The outer shell of a robotic mower floats on four flexible supports, so that a sensor can feel it move when the mower hits something. Each support is bonded to two metal ends.

- Datum: the lid's surface under the support.
- Lower end: an M4 hexagon bolt, 8 mm long, which projects 5.5 mm below the datum into a threaded insert. Its 2.8 mm head lies inside the support.
- Upper end: a steel pin with an 11 mm flange, 1.5 mm thick, whose top lies 19 mm above the datum. A tail, 5 mm across and 3 mm long, points down from the flange.
- Sideways: about 1 mm for 3 N, the same in every direction, with a return to the middle.
- Pulling the shell off loads one support with up to 160 N.
- Sun-warmed, damp air, frost.
- 80,000 a year.

Equal softness in every direction means a round body. EPDM stands weather and frost, and is pressed round both metal ends and bonded to them in one mould.

The ends are wide for the bond and the middle is narrow for the bend. The foot is 15 mm across and encloses the bolt's head. The top is 14 mm across and surrounds the pin's flange and tail. Between them a waist of 9 mm does the bending. The bolt's head ends at 5.3 mm and the tail at 14.5 mm, so 9.2 mm of free rubber separates the metals.

I estimate that this gives the wanted 1 mm for 3 N; it depends on the rubber's hardness and is to be tested.

Pulling with 160 N stretches the waist's 64 mm² with 2.5 MPa, well below what EPDM bears. The steps into the waist are sloped and rounded by 1 mm, so that a tear does not start there.

The part in CadQuery (millimetres):

```python
"""Post. Rubber post, bonded to its stud and its head. It is meant to give 1 mm sideways for 3 N."""

import math
import cadquery as cq

POST_H, STUD_L, STUD_OUT = 19, 8, 5.5
HEAD_FLANGE, HEAD_TAIL = (11, 1.5), (5, 3)
FLATS = {3: 5.5, 4: 7, 5: 8, 6: 10, 8: 13}


def turned(corners):
    """A half section (radius, z), revolved about z."""
    return cq.Workplane("XZ").polyline(corners).close().revolve(360, (0, 0), (0, 1))


def hex_head(d, high):
    r, edge = FLATS[d] / 2, FLATS[d] * 0.06
    return (
        cq.Workplane("XY")
        .polygon(6, FLATS[d] / math.cos(math.radians(30)))
        .extrude(high)
        .intersect(turned([(0, 0), (r, 0), (r * 1.17, edge), (r * 1.17, high - edge), (r, high), (0, high)]))
    )


post = turned([(0, 0), (7.5, 0), (7.5, 6), (4.5, 8.5), (4.5, 12), (7, 14.5), (7, POST_H), (0, POST_H)])
post = post.edges("%CIRCLE").filter(lambda e: 5 < e.Center().z < 15).fillet(1)

# The M4 stud, with its hex head inside the rubber
post = post.faces("<Z").workplane().hole(4, STUD_L - STUD_OUT)
post = post.cut(hex_head(4, 2.8).translate((0, 0, STUD_L - STUD_OUT)))

# The flange and tail of the steel pin on top of the post
post = (
    post.faces(">Z")
    .workplane()
    .cboreHole(HEAD_TAIL[0], HEAD_FLANGE[0], HEAD_FLANGE[1], depth=HEAD_FLANGE[1] + HEAD_TAIL[1])
)

result = post
```
